Six power contacts in a battery's plug each take 5.3 A for 90 s from a 0.5 mm square pin into a 20 AWG wire with 1.35 mm insulation, which makes 3,000,000 a year. Each slides from behind into a straight cavity that is 1.48 mm wide and 1.23 mm high at its front wall, and 1.6 × 1.35 mm at 7.1 mm behind it; along one side a keyway adds 0.25 mm of height, and opposite it a lance window ends 5.85 mm behind the front wall. The pin's axis lies 0.75 mm above the contact's floor, the last 1.5 mm of the cavity is 1.6 mm square, the air reaches 40 °C, and the contact must stay in when the wire is pulled.

The contact must be spring and conductor at once, so it is stamped and formed from 0.15 mm phosphor bronze and gold-plated.

It is a channel 1.45 mm wide, 1.2 mm high at the leaves and 0.65 mm high behind them. Two leaves, 1.9 mm long, converge on the pin with flared mouths. They stand 0.22 mm apart, so the pin pushes each aside by about 0.14 mm. Bending stays elastic to about 0.09 mm (2σL²/3Et at 600 MPa), so the leaves take a small set on first mating, and the force that remains must be tested. The flares swing out further than that, so they are only 0.55 mm long: spread by the pin, their mouth is about 1.38 mm wide in a cavity of 1.48 mm. Flares of 0.7 mm would spread to about 1.56 mm, jam on its walls and make the force climb.

A lance 2.65 mm long springs 0.26 mm into the window and stops the contact coming back. On the way in the cavity folds it by 0.2 mm or more, past its elastic 0.17 mm, so it takes a small set too, and its hold must be tested with a pull on the wire. The wall opposite rises to 1.45 mm: it keys the contact in the cavity and adds 0.12 mm² to a channel section of 0.32 mm².

Separate crimps hold the strands and the insulation, so a pull doesn't fall on the strands alone.

The model, in CadQuery:

```python
"""Contact."""

import math

import cadquery as cq

STRIP_T, BEND_R, CONTACT_L = 0.15, 0.3, 8.3
BOX_W = 1.45
BOX_H = 1.2
BOX_Y = (2.6, 3)
LOW_WALL = 0.65
KEY_WALL = 1.45
LEAF_L, LEAF_ANGLE, FLARE_L, FLARE_ANGLE = 1.9, 15, 0.55, 30  # longer flares, spread by the pin, would jam in the cavity
LANCE_L, LANCE_W, LANCE_ANGLE = 2.65, 0.4, 7
CRIMP_Y, CURL_R = [(6, 7.05), (7.4, CONTACT_L)], 0.37  # the crimps on strands and insulation
LEAF_ROOT, LANCE_ROOT = BOX_Y[0] - 0.1, BOX_Y[1] + 0.1
POWER = 1.35
SIGNAL = 1.1
CRIMP_H = {POWER: (0.82, 1.45), SIGNAL: (0.64, 1.15)}  # squeezes strands and insulation by about an eighth, but the power wire's insulation by a sixth


def block(xs, ys, zs):
    """A box between two values on each axis."""
    size = [b - a for a, b in (xs, ys, zs)]
    return cq.Workplane("XY").box(*size, centered=False).translate((xs[0], ys[0], zs[0]))


def channel(height, ys):
    """A length of the contact's section, with walls of that height."""
    corner = min(BEND_R + STRIP_T, height - 0.005)
    inner = corner - STRIP_T
    return (
        cq.Workplane("XZ", origin=(0, ys[0], 0))
        .moveTo(-BOX_W / 2, height)
        .vLineTo(corner)
        .tangentArcPoint((corner, -corner))
        .hLineTo(BOX_W / 2 - corner)
        .tangentArcPoint((corner, corner))
        .vLineTo(height)
        .hLine(-STRIP_T)
        .vLineTo(corner)
        .tangentArcPoint((-inner, -inner))
        .hLineTo(corner - BOX_W / 2)
        .tangentArcPoint((-inner, inner))
        .vLineTo(height)
        .close()
        .extrude(ys[0] - ys[1])
    )


def crimp(height, ys):
    """The same with its two wings curled into the wire."""
    middle, low = BOX_W / 2 - CURL_R, height - CURL_R
    wing = (
        cq.Workplane("XZ", origin=(0, ys[0], 0))
        .moveTo(BOX_W / 2, low)
        .threePointArc((middle, height), (middle - CURL_R, low))
        .hLine(STRIP_T)
        .threePointArc((middle, height - STRIP_T), (BOX_W / 2 - STRIP_T, low))
        .close()
        .extrude(ys[0] - ys[1])
    )
    return channel(low, ys).union(wing).union(wing.mirror("YZ"))


def along(length, angle):
    """A step along y, turned about z."""
    angle = math.radians(angle)
    return cq.Vector(-length * math.sin(angle), length * math.cos(angle))


wall, corner = (BOX_W - STRIP_T) / 2, BEND_R + STRIP_T
knee = cq.Vector(wall, LEAF_ROOT) + along(-LEAF_L, -LEAF_ANGLE)
leaf = [cq.Vector(wall, BOX_Y[0]), cq.Vector(wall, LEAF_ROOT), knee, knee + along(-FLARE_L, FLARE_ANGLE)]
lance = [
    cq.Vector(wall, BOX_Y[1]),
    cq.Vector(wall, LANCE_ROOT),
    cq.Vector(wall, LANCE_ROOT) + along(LANCE_L, -LANCE_ANGLE),
]
links = [(BOX_Y[1], CRIMP_Y[0][0]), (CRIMP_Y[0][1], CRIMP_Y[1][0])]


def finger(points, low):
    """A bent strip along the points, from that height to the top of the box."""
    ways = [(b - a).normalized() for a, b in zip(points, points[1:])]

    # The ends of the strip's centre line and of each bend, with the direction there
    stations = [(points[0], ways[0])]
    for point, before, after in zip(points[1:], ways, ways[1:]):
        setback = (BEND_R + STRIP_T / 2) * math.tan(before.getAngle(after) / 2)
        stations += [(point - before * setback, before), (point + after * setback, after)]
    stations.append((points[-1], ways[-1]))

    left = [(p.x - d.y * STRIP_T / 2, p.y + d.x * STRIP_T / 2) for p, d in stations]
    right = [(p.x + d.y * STRIP_T / 2, p.y - d.x * STRIP_T / 2) for p, d in reversed(stations)]

    strip = cq.Workplane("XY", origin=(0, 0, low)).moveTo(*right[-1])
    for side in (left, right):
        for i, point in enumerate(side):
            if i > 0 and i % 2 == 0:
                strip = strip.tangentArcPoint(point, relative=False)
            else:
                strip = strip.lineTo(*point)
    return strip.close().extrude(BOX_H - low)


contact = channel(BOX_H, BOX_Y)
for ys in links:
    contact = contact.union(channel(LOW_WALL, ys))
for ys, height in zip(CRIMP_Y, CRIMP_H[POWER]):
    contact = contact.union(crimp(height, ys))

spring = finger(leaf, corner)
contact = contact.union(spring).union(spring.mirror("YZ"))
contact = contact.union(block((corner - BOX_W / 2, BOX_W / 2 - corner), (0, BOX_Y[0]), (0, STRIP_T)))
contact = contact.union(finger(lance, BOX_H - LANCE_W))
# The tall wall across from the lance keys the contact, and carries the current
contact = contact.union(
    block((-BOX_W / 2, STRIP_T - BOX_W / 2), (BOX_Y[0], LANCE_ROOT + LANCE_L), (LOW_WALL, KEY_WALL))
)

result = contact
```
